At the foot of each side of a bedside cabinet, a piece inside the case passes the load to a floor glide near the rear; there are two a cabinet, 12,000 a year. The side is a 15 mm board, 400 mm deep, with its lower edge 8 mm above the floor, and it has pilot holes for 4 × 35 mm screws 13 mm above that edge, at mid-depth and 145 mm either way, that take 11 mm of thread. The glide is 14 mm across and 8 mm high, centred 30 mm from the side's rear edge and 12 mm in from its inner face, and its 3 mm screw rises 13 mm; it may carry 350 N on an uneven floor.

The glide must stand wholly under solid material, so the piece is a beech strip 24 mm wide, with the 14 mm glide centred beneath it. It is 26 mm high and 390 mm long, 5 mm short of the side at each end, which spreads the 350 N along a long glue line.

Three countersunk holes run through the 24 mm width. A 35 mm screw then reaches 11 mm into the 15 mm side and doesn't break out.

The underside has a 2 mm pilot, 18 deep, 170 mm from the middle at both ends. Only the rear one is used, but with two the same piece fits the left or the right side. Planed strip, crosscut and bored in a jig, needs no further shaping.

CAD program (CadQuery, mm):

```python
"""Base cleat. The origin is its middle, 13 mm above the side's lower edge and at mid-depth.

Screwed to either side at -x, it holds a glide at its rear end. top = True gives a shorter cleat that holds the cabinet's top.
"""

import cadquery as cq

CASE_SCREW_D, CASE_SCREW_CLEAR = 4, 4.5
PANEL_SCREW_PILOT, PANEL_SCREW_PILOT_DEPTH = 2, 18
CLEAT, CLEAT_H, BASE_CLEAT_L, TOP_CLEAT_L = 24, 26, 390, 350
CLEAT_SIDE_SCREWS, CLEAT_TOP_SCREWS, FLOOR_GLIDE_Y = (-145, 0, 145), (-120, 120), 170
HANDS = (-1, 1)  # the strip's two ends

top = False

cleat = (
    cq.Workplane("XY")
    .box(CLEAT, TOP_CLEAT_L if top else BASE_CLEAT_L, CLEAT_H)
    .faces(">X")
    .workplane(origin=(0, 0, 0))
    .pushPoints([(y, 0) for y in CLEAT_SIDE_SCREWS])
    .cskHole(CASE_SCREW_CLEAR, 2 * CASE_SCREW_D, 90)
)

underside = cleat.faces("<Z").workplane(origin=(0, 0, 0))
if top:
    cleat = underside.pushPoints([(0, y) for y in CLEAT_TOP_SCREWS]).cskHole(
        CASE_SCREW_CLEAR, 2 * CASE_SCREW_D, 90
    )
else:
    cleat = underside.pushPoints([(0, h * FLOOR_GLIDE_Y) for h in HANDS]).hole(
        PANEL_SCREW_PILOT, PANEL_SCREW_PILOT_DEPTH
    )

result = cleat
```
